- Roof of a robot's drawer cabinet and foundation of its arm. Nothing may drop through it into the drawers.
- Datum: underside of the plate, midway between the two bulkheads; x lengthwise, y across.
- Bulkheads: flanges 4 mm thick, with 5.5 mm holes at x ±321, y ±60 and ±175.
- Arm foot, 110 mm across, centred at x 5, y 22: six M6 threads on an 80 mm circle at 30°, 90° and so on, and two 6 mm dowels on the same circle at 60° and 180°. The foot takes the first dowel in a round hole and the second in a slot that points at the first.
- Outer roof: four M4 inserts facing down at x ±240, y ±120.
- Arm cable: a socket with two M4 screws at x 5, y 6 and 38, and a clip with one at x 285, y 33.
- The top drawer's rim passes 10 mm below; shut, the drawer is open up to y 228. The covers leave 450 mm across.
- The arm tilts its foot with up to 80 N m in any direction.
- 200 a year.

Stiffness sets the thickness, because any tilt here is multiplied at the hand. The worst case is the arm reaching sideways: each half of the plate, 300 mm long and 440 mm wide, is twisted by 40 N m. At 8 mm that gives about 0.35°. At 5 mm it would be four times as much.

So I use flat 6061 plate, 658 by 440 mm, laser cut. The small holes are drilled afterwards in a jig, then tapped, or reamed for the dowels, since dowels and threads need better holes than the laser leaves.

There are no cable openings, and every hole is filled by a screw or a pin. But the plate alone does not close the top drawer along its front: it ends at y 220, the covers stand at 225 and the drawer is open up to 228, so a loose nut could drop in through a gap of at least 5 mm. I therefore stick a strip of soft foam, 6 mm high and 10 mm thick, along that whole edge, flush with the top. It reaches out to y 230, so the outer roof squeezes it on its way down and the gap is shut.

The foot's M6 screws come from below through 6.6 mm holes. Their heads hang down 6 mm and clear the drawer by 4 mm. Two 5.98 mm holes hold pressed dowels, so the arm returns to the same place after service.

CAD program (build123d, mm):

```python
"""Top plate. Ceiling of the drawers: every hole in it is filled by a screw or a pin.

The underside is z = 0. Midway between the bulkheads is x = 10, so every x here is 10 more than in the brief.
"""

import math
from build123d import *

CLIP_SCREW = 11
BAY_X = (-290, 310)
FLANGE = 28
MID_X, BAY_W = sum(BAY_X) / 2, BAY_X[1] - BAY_X[0]
TOP_Z = 930
TOP_T = 8
FLANGE_YS, FLANGE_HOLE = (-175, -60, 60, 175), 21
ROOF_BOSSES = [(x, y) for x in (-230, 250) for y in (-120, 120)]
COLUMN_X = 15
COLUMN_Y = 22
FOOT_PCD = 80
FOOT_ANGLES = range(30, 360, 60)
FOOT_DOWELS = (60, 180)
FOOT_EAR = 16
TIGHT = 0.02
CLEAR = {2: 2.4, 2.5: 2.9, 3: 3.4, 4: 4.5, 5: 5.5, 6: 6.6, 8: 9, 12: 13}
Y = Vector(0, 1, 0)
Z = Vector(0, 0, 1)
ADD = Mode.ADD
CUT = Mode.SUBTRACT


def sin(degrees):
    return math.sin(math.radians(degrees))


def cos(degrees):
    return math.cos(math.radians(degrees))


def seat(point, way=Z, across=None):
    """A place whose z points out of the work."""
    return Location(Plane(origin=Vector(point), x_dir=across, z_dir=Vector(way)))


def border(corners):
    """A closed wire through (u, v), or (u, v, radius), or (u, v, -chamfer)."""
    points, turns = [Vector(c[0], c[1]) for c in corners], []
    for k, (p, c) in enumerate(zip(points, corners)):
        r = c[2] if len(c) > 2 else 0
        u, v = (points[k - 1] - p).normalized(), (points[(k + 1) % len(points)] - p).normalized()
        half = math.radians(u.get_angle(v)) / 2
        run = r / math.tan(half) if r > 0 else -r
        a, b = p + u * run, p + v * run
        turns.append((a, b, [Edge.make_three_point_arc(a, p + (u + v).normalized() * (r / math.sin(half) - r), b)] if r > 0 else [Edge.make_line(a, b)] if r else []))
    return Wire([e for (_, b, turn), (a, _, _) in zip(turns, turns[1:] + turns[:1]) for e in (*turn, Edge.make_line(b, a))])


def prism(outline, start, end, plane=Plane.XY, mode=ADD):
    face = Face(border(outline)) if isinstance(outline, list) else outline
    extrude(plane.offset(start) * face, end - start, dir=plane.z_dir, mode=mode)


def rod(d, start, end, at=Location(), mode=ADD):
    with Locations(*(p * Pos(0, 0, (start + end) / 2) for p in (at if isinstance(at, list) else [at]))):
        Cylinder(d / 2, abs(end - start), mode=mode)


def panel(w, h, r=0, u=0, v=0):
    return [(u + a * w / 2, v + b * h / 2, r) for a, b in ((-1, -1), (1, -1), (1, 1), (-1, 1))]


def holes(seats, d, depth, above=0.5):
    rod(d, above, -depth, list(seats), CUT)


def on_face(points, z, way=Z):
    return [seat((x, y, z), way) for x, y in points]


FLANGE_SCREWS = [(x + e * FLANGE_HOLE, y) for x, e in zip(BAY_X, (-1, 1)) for y in FLANGE_YS]
FOOT_SCREWS = [(COLUMN_X + FOOT_PCD / 2 * cos(a), COLUMN_Y + FOOT_PCD / 2 * sin(a)) for a in FOOT_ANGLES]
FOOT_PINS = [(COLUMN_X + FOOT_PCD / 2 * cos(a), COLUMN_Y + FOOT_PCD / 2 * sin(a)) for a in FOOT_DOWELS]
SOCKET_SCREWS = [(COLUMN_X, COLUMN_Y + s * FOOT_EAR) for s in (-1, 1)]
ARM_CLIP = seat((295, COLUMN_Y, TOP_Z + TOP_T), Z, Y)

with BuildPart() as plate:
    prism(panel(BAY_W + 2 * FLANGE + 2, 440, 12, MID_X), 0, TOP_T)  # a foam strip on the edge at +y fills the gap to the outer roof
    holes(on_face(FLANGE_SCREWS, TOP_T), 5, TOP_T)
    holes(on_face(FOOT_SCREWS, TOP_T), CLEAR[6], TOP_T)
    holes(on_face(ROOF_BOSSES, TOP_T), CLEAR[4], TOP_T)
    holes(on_face(FOOT_PINS, TOP_T), 6 - TIGHT, TOP_T)
    holes(on_face(SOCKET_SCREWS, TOP_T), 4, TOP_T)
    holes([Pos(0, 0, -TOP_Z) * ARM_CLIP * Pos(CLIP_SCREW, 0, 0)], 4, TOP_T)

result = plate.part
```
